In darkfield, a microscope objective lights its sample obliquely from all round. This front piece must redirect the light. Heights are above the sample.

- Light comes straight down in a ring, 16.8 to 22.4 mm across. It must reach a 5.3 mm field on the axis at 25 to 75° to the surface, the edge getting at least 75% of the centre's light.
- A glass ring, 24 mm outside, 16.5 inside and 1 thick, lies across the beam from 20 to 21 mm, is carried by this piece, and scatters about 6° rms.
- The lens barrel on the axis is 16 mm across down to 15.5 mm, then 12 mm across down to 13 mm.
- Mounting: a sleeve's end face at 18.3 mm, 28 to 30.6 mm across, with a female M28 x 0.5 thread 4.2 mm deep above it.
- Keep 10 mm free above the sample.
- 3,000 a year; wiped with ethanol.

The inside itself can be the mirror: a cone finely bored in brass, polished and chromed. It is turned from bar, with mirror, glass seat and thread in one chucking.

The cone stands 20° to the axis, so it turns the light by 40° and sends it in at 50° to the sample. A ray at 9.8 mm radius strikes 15.9 mm above the sample and lands 3.5 mm beyond the axis. The glass blurs that by 2 to 3 mm, which fills the field; the evenness still has to be tested.

The mirror widens from 16.9 to 22.6 mm and so takes in nearly the whole ring. Above it, a 24.2 mm recess holds the glass loosely, and a funnel opening to 25.6 mm takes cement.

The tip is 12 mm above the sample, with a 0.7 mm flat land instead of a sharp lip. Outside, a cone grows from 19 to 30 mm, up to the face that seats on the sleeve.

The part in build123d (millimetres):

```python
"""Nose, standing on its tip: z = 0 is the tip, 12 mm above the sample."""

from math import radians, tan
from build123d import *

PARFOCAL = 45  # sample to the objective's shoulder, the face that seats on the microscope
WORKING_DISTANCE = 12  # nose to sample
SHOULDER_Z = PARFOCAL - WORKING_DISTANCE
EDGE = 0.2  # height of the bevel at the mirror's mouth, and of the chamfer on the sleeve's end
DEBURR = 0.1  # on the bare edges that fingers meet
LEAD_IN = 0.3  # chamfer at the start of the thread
RELIEF_W, UNDERCUT = 1.2, 0.8  # thread reliefs, and how far they lie under an outside thread's diameter
CLEAR = 0.2  # reliefs and clearance bores, on the diameter
TAPER_FOOT = -26.5  # foot of the sleeve's taper; like SLEEVE_END, measured from the shoulder
SLEEVE_END = TAPER_FOOT - EDGE
NOSE_THREAD_D, NOSE_THREAD_L = 28, 4.2  # M28 x 0.5
TIP_D, NOSE_D, NOSE_RIM = 19, 30, 0.3
NOSE_SEAT = SHOULDER_Z + SLEEVE_END
NOSE_H = NOSE_SEAT + NOSE_THREAD_L
MIRROR_D, MIRROR_H, MIRROR_ANGLE = 22.6, 8, 20  # ring mirror: unscattered light leaves it at 50 deg to the sample; what the glass scatters into the 5.3 field comes in at about 54 deg on average
MOUTH_D = MIRROR_D - 2 * MIRROR_H * tan(radians(MIRROR_ANGLE))
DIFFUSER_D = 24
DIFFUSER_T = 1
FUNNEL_D = 25.6  # takes the cement round the diffuser


def half_section(outside, inside):
    """The sketch of a turned piece: both contours as (diameter, height), from the front to the rear."""
    with BuildSketch(Plane.XZ) as section:
        Polygon(*[(d / 2, z) for d, z in outside + inside[::-1]], align=None)
    return section.sketch


neck_d, relief, seat_d = NOSE_THREAD_D - UNDERCUT, NOSE_SEAT + RELIEF_W, DIFFUSER_D + CLEAR
outside = [
    (TIP_D, 0), (NOSE_D, NOSE_SEAT - NOSE_RIM), (NOSE_D, NOSE_SEAT - DEBURR), (NOSE_D - 2 * DEBURR, NOSE_SEAT),
    (neck_d, NOSE_SEAT), (neck_d, relief), (NOSE_THREAD_D, relief), (NOSE_THREAD_D, NOSE_H - LEAD_IN), (NOSE_THREAD_D - 2 * LEAD_IN, NOSE_H)]
inside = [
    (MOUTH_D + 4 * EDGE, 0), (MOUTH_D + 2 * EDGE * tan(radians(MIRROR_ANGLE)), EDGE), (MIRROR_D, MIRROR_H),
    (seat_d, MIRROR_H), (seat_d, MIRROR_H + DIFFUSER_T / 2), (FUNNEL_D, NOSE_H)]
with BuildPart() as nose:
    revolve(half_section(outside, inside))

result = nose.part
```
